We need the front strap that closes the forearm cuff of a wrist-driven prosthetic hand. Angles run round the cuff's half rounds from the palm side, by way of the thumb side; heights are from the wrist axis, negative toward the elbow.

The strap is sewn to the cuff at 38°, goes over the back at 180°, and must fasten on a loop-faced tab, 30 mm wide and 1 mm thick, which comes round from the palm side and ends at 228°. The cuff's outside is two half rounds of 30 mm radius with a flat of about 14 mm between them. On the back a ridge about 38 mm wide, with 4 mm corners, stands 34.2 mm from the cuff's middle.

Keep between heights −30 and −70, clear of a second strap. Gripping lifts the cuff off the forearm: 5.5 N m about the wrist, which this strap may have to hold alone. The wearer fastens it with one hand. 150 a year.

If this strap alone holds 5.5 N m, its middle is 47.5 mm from the wrist axis, so it carries 5.5/0.0475 = 116 N, or 58 N in each leg.

I use hook-faced tape, 30 mm wide to match the tab and 1 mm thick, hot-cut so that its ends don't fray. Its upper edge lies at −32.5. It needs no buckle, and one hand can press it down.

From its sewn end at 38° it runs up the thumb side, over the ridge's rounded corners, and down the far side to 322°. That is about 173 mm of tape. On the far side it lies on top of the tab and laps it from 228° to 322°, about 50 mm. The 58 N is then spread over 50 × 30 mm, or 0.04 MPa of shear, and there is length left for a thicker forearm.

The model, in CadQuery:

```python
"""Strap."""

import math
import cadquery as cq

PRINT_PLAY = 0.2  # a side, between sintered pieces
CUFF_FLAT, CUFF_TAPER = 12, 1.2  # the flat at the wrist; degrees a side
PAD_R, PAD_T, FRAME_T, WRAP_T, EDGING_T, STRAP_T = 22.5, 2, 3, 1.5, 1, 1  # pad and frame
FRAME_R = PAD_R + PAD_T
WRAP_R = FRAME_R + FRAME_T
EDGING_R = WRAP_R + WRAP_T
STRAP_R = EDGING_R + EDGING_T
STRAP_WIDTH, STRAP_TOP = 30, -32.5
STRAP_SEWN = 38
STRAP_END = 322
TRACK_FLOOR = 27.8
TRACK_SIDE = 12
TRACK_CORNER = 4
SLIDER = 4.5
LANE_X = TRACK_FLOOR + PRINT_PLAY + SLIDER / 2
LID_T = 1.5
LID_X = LANE_X + SLIDER / 2 + PRINT_PLAY
TRACK_TOP = LID_X + LID_T


def far_half(outline, top, length):
    """An outline drawn along the far half round, as far as the cuff's middle plane."""
    return (
        outline.extrude(-length)
        .translate((0, 0, top))
        .rotate((0, 0, 0), (1, 0, 0), CUFF_TAPER)
        .translate((0, CUFF_FLAT / 2, 0))
        .intersect(cq.Workplane().box(200, 100, 200, centered=(True, False, True)))
    )


def polar(centre, radius, angle):
    a = math.radians(angle)
    return (centre[0] + radius * math.cos(a), centre[1] + radius * math.sin(a))


def band_side(radius, end, flat, top):
    """Over the ridge's corner, on a tangent down to that radius, and on to so many degrees from the back."""
    axis = (0, 0)
    corner = (flat - TRACK_CORNER, TRACK_SIDE - TRACK_CORNER)
    span = math.sqrt(math.hypot(*corner) ** 2 - (radius - TRACK_CORNER) ** 2)
    turn = math.degrees(math.atan2(corner[1], corner[0]) + math.atan2(span, radius - TRACK_CORNER))
    middle = (turn + end) / 2
    outer_corner, outer_radius = TRACK_CORNER + STRAP_T, radius + STRAP_T
    outline = (
        cq.Workplane("XY")
        .moveTo(flat, -20)
        .lineTo(flat, corner[1])
        .threePointArc(polar(corner, TRACK_CORNER, turn / 2), polar(corner, TRACK_CORNER, turn))
        .lineTo(*polar(axis, radius, turn))
        .threePointArc(polar(axis, radius, middle), polar(axis, radius, end))
        .lineTo(*polar(axis, outer_radius, end))
        .threePointArc(polar(axis, outer_radius, middle), polar(axis, outer_radius, turn))
        .lineTo(*polar(corner, outer_corner, turn))
        .threePointArc(polar(corner, outer_corner, turn / 2), polar(corner, outer_corner, 0))
        .lineTo(flat + STRAP_T, -20)
        .close()
    )
    return far_half(outline, top, STRAP_WIDTH)


tape = band_side(STRAP_R + STRAP_T, STRAP_END - 180, TRACK_TOP, STRAP_TOP).union(
    band_side(STRAP_R, 180 - STRAP_SEWN, TRACK_TOP, STRAP_TOP).mirror("XZ")
)

result = tape
```
